The cable harness of a robot arm runs up the outside of a link and is held at two places. Design the clamp that presses it to its bracket.

The harness wears a slit rubber sleeve, 61 mm outside when free and 84 mm long. Its middle should end up 29 mm above the bracket's flat face, squeezed to about 58 mm across. The bracket has four M4 threads, at 44 mm to either side of the harness's centre line and 14 mm to either side of the clamp's middle along it.

The harness pushes and pulls with about 25 N, reversing with every cycle, and must neither creep nor chafe. The clamp sits in the open, where it gets splashed and knocked. It has to come off with a hex key when a harness is changed. 800 are needed a year.

A strap bent over the sleeve does this in one piece. The bow has a 29 mm inside radius, so it takes 1.5 mm out of the rubber on each side, and that squeeze holds the harness against creeping.

The strap is 50 mm wide against the sleeve's 84, so 17 mm of rubber stands out at each end and the harness never touches a steel edge. Straight legs run down from the bow and turn out into flat feet that reach 51 mm from the centre line. Each foot has two 4.5 mm holes, 7 mm from its end and well clear of the bend.

I use 2 mm mild steel, laser cut, with the feet bent on the brake at a 2 mm inside radius and the bow rolled. Zinc plating protects the cut edges as well.

The part in CadQuery (millimetres):

```python
"""Saddle."""

import cadquery as cq

CLEAR = {3: 3.4, 4: 4.5, 5: 5.5, 6: 6.6, 8: 9, 10: 11, 12: 13.5, 16: 17.5}


def corners(x, y):
    return [(x, y), (-x, y), (-x, -y), (x, -y)]


SLEEVE_D = 58
SADDLE_THICK, SADDLE_WIDE, SADDLE_BEND, SADDLE_FOOT = 2, 50, 2, 51
SADDLE_SCREWS = corners(44, 14)

r, t, bend = SLEEVE_D / 2, SADDLE_THICK, SADDLE_BEND

result = (
    cq.Workplane("XZ")
    .moveTo(SADDLE_FOOT, 0)
    .lineTo(r + t + bend, 0)
    .tangentArcPoint((r, t + bend), relative=False)
    .lineTo(r, r)
    .threePointArc((0, 2 * r), (-r, r))
    .lineTo(-r, t + bend)
    .tangentArcPoint((-(r + t + bend), 0), relative=False)
    .lineTo(-SADDLE_FOOT, 0)
    .lineTo(-SADDLE_FOOT, t)
    .lineTo(-(r + t + bend), t)
    .tangentArcPoint((-(r + t), t + bend), relative=False)
    .lineTo(-(r + t), r)
    .threePointArc((0, 2 * r + t), (r + t, r))
    .lineTo(r + t, t + bend)
    .tangentArcPoint((r + t + bend, t), relative=False)
    .lineTo(SADDLE_FOOT, t)
    .close()
    .extrude(SADDLE_WIDE / 2, both=True)
    .copyWorkplane(cq.Workplane("XY", origin=(0, 0, t)))
    .pushPoints(SADDLE_SCREWS)
    .hole(CLEAR[4], 3)
)
```
